This is the front wall of a benchtop drying oven's cabinet. It carries the door and the controls, and the hot chamber's mouth passes through it.

Positions are (across, up) from the cabinet's lower outer corner on the hinge side.

- Cabinet: 819 wide, 674 high; a 1.5 mm skin covers sides and roof, with inner bends of radius 1.5.
- Chamber rim: 562 × 580, corner radius 38, centred at (339, 345). At 225 °C it rises 2.5 mm and must not touch the panel.
- Hinges: M6 at 20 and 52 across, 51.5 and 639 up. At the door's stop one bolt may pull with 1 kN.
- Latch: M5 at (648, 312) and (648, 378). Threaded plates behind take all six screws.
- Gauge: case 52 at (751, 617), three M3 on a 63 circle, one on top.
- Controller: square cut-out 92.3 at (751, 512).
- Valves: 22 mm noses at (751, 395) and (751, 314).
- Thermostat: 6 mm shaft at (767, 241), M4 screws 14 to either side.
- Switch: cut-out 26 × 22 at (718, 243.5).
- 600 a year.

Everything here is a hole in one plane, so the panel is a flat 2 mm DC01 sheet. The laser cuts all openings in one set-up, which fixes door, chamber opening and controls to each other. The rim's own place in that opening depends on how the chamber is mounted. The panel is powder coated together with the welded cabinet.

At 816 × 672.5 it fits inside the skin, and its upper corners are rounded by 1.5 to sit in the bends.

The large opening is 570 × 588 and leaves 4 mm round the rim. When the rim rises 2.5 mm, 1.5 mm remains, so the chamber must be mounted with its cold rim less than 1.5 mm above the opening's centre. The opening's corners have a radius of 42, which follows the rim and also saves the hinges: a square corner would begin at 54 across, and the 6.6 mm hole at 52 would break into it.

Hinge and latch holes are plain clearance holes, 6.6 and 5.5, because 2 mm of sheet would hold only two turns of an M6 thread. The gauge's three holes are 4.2 mm, for M3 clinch nuts. The valve holes are 22.5, which leaves a nose 0.25 mm all round.

CAD program (CadQuery, mm):

```python
"""Front panel. x is the brief's across; z counts from the floor, so it is the brief's up plus 82."""

import cadquery as cq

BOTH = (-1, 1)
CLEAR = {3: 3.4, 4: 4.5, 5: 5.5, 6: 6.6, 8: 9}
SMALL_CLINCH_HOLE = 4.2
WIDTH, DEPTH, HEIGHT = 819, 625, 674
BOTTOM = 82  # the castors' height
TOP = BOTTOM + HEIGHT
SHEET, PLATE = 1.5, 2  # skins; base and front panel
AXIS_X, AXIS_Z = 339, 427  # axis of chamber and door
PANEL_X = 751
GAUGE_Z = 699
GAUGE_CASE = 52
GAUGE_PCD = 63
CONTROLLER_Z = 594
CONTROLLER_CUT = 92.3
VALVE_ZS = (477, 396)  # vacuum, vent
DIAL_AT, DIAL_SCREW_SPAN = (767, 323), 28
ROCKER_AT = (718, 325.5)
ROCKER_CUT = (26, 22)
CHAMBER_W = 502
CHAMBER_H = 520
CORNER = 8
RIM_W = 30
RIM_GAP = 4
DOOR_H = 645
DOOR_BOTTOM = AXIS_Z - DOOR_H / 2
HINGE_X = 36
HINGE_T = 5
HINGE_BOLT_AT = 35
HINGE_BOLT_SPAN = 32
BUSH_FLANGE = 1
LOWER_HINGE_Z = DOOR_BOTTOM - BUSH_FLANGE - HINGE_T
HINGE_BOLT_ZS = (LOWER_HINGE_Z + HINGE_BOLT_AT, TOP - HINGE_BOLT_AT)
HINGE_BOLTS = [(HINGE_X + s * HINGE_BOLT_SPAN / 2, z) for z in HINGE_BOLT_ZS for s in BOTH]
HANDLE_X = 648
KEEPER_SPAN = 66
VALVE_NOSE = 22


def face():
    """The panel's outer face; extrusions go inward."""
    return cq.Workplane("XZ", origin=(0, DEPTH, 0))


def holes(d, at):
    """Cutters for round holes through the panel."""
    return face().pushPoints(at).circle(d / 2).extrude(PLATE)


clear = RIM_W + RIM_GAP
front = (
    face()
    .moveTo(SHEET, BOTTOM)
    .rect(WIDTH - 2 * SHEET, HEIGHT - SHEET, centered=False)
    .extrude(PLATE)
    .edges("|Y")
    .edges(">Z")
    .fillet(SHEET)
)

# clear of the hot rim
window = (
    face()
    .moveTo(AXIS_X, AXIS_Z)
    .rect(CHAMBER_W + 2 * clear, CHAMBER_H + 2 * clear)
    .extrude(PLATE)
    .edges("|Y")
    .fillet(CORNER + clear)
)
gauge_screws = (
    face()
    .center(PANEL_X, GAUGE_Z)
    .polarArray(GAUGE_PCD / 2, 90, 360, 3)
    .circle(SMALL_CLINCH_HOLE / 2)
    .extrude(PLATE)
)
controller = face().moveTo(PANEL_X, CONTROLLER_Z).rect(CONTROLLER_CUT, CONTROLLER_CUT).extrude(PLATE)
rocker = face().moveTo(*ROCKER_AT).rect(*ROCKER_CUT).extrude(PLATE)

result = (
    front.cut(window)
    .cut(holes(GAUGE_CASE + 1, [(PANEL_X, GAUGE_Z)]))
    .cut(gauge_screws)
    .cut(controller)
    .cut(rocker)
    .cut(holes(VALVE_NOSE + 0.5, [(PANEL_X, z) for z in VALVE_ZS]))
    .cut(holes(10, [DIAL_AT]))
    .cut(holes(CLEAR[4], [(DIAL_AT[0] + s * DIAL_SCREW_SPAN / 2, DIAL_AT[1]) for s in BOTH]))
    .cut(holes(CLEAR[6], HINGE_BOLTS))
    .cut(holes(CLEAR[5], [(HANDLE_X, AXIS_Z + s * KEEPER_SPAN / 2) for s in BOTH]))
)
```
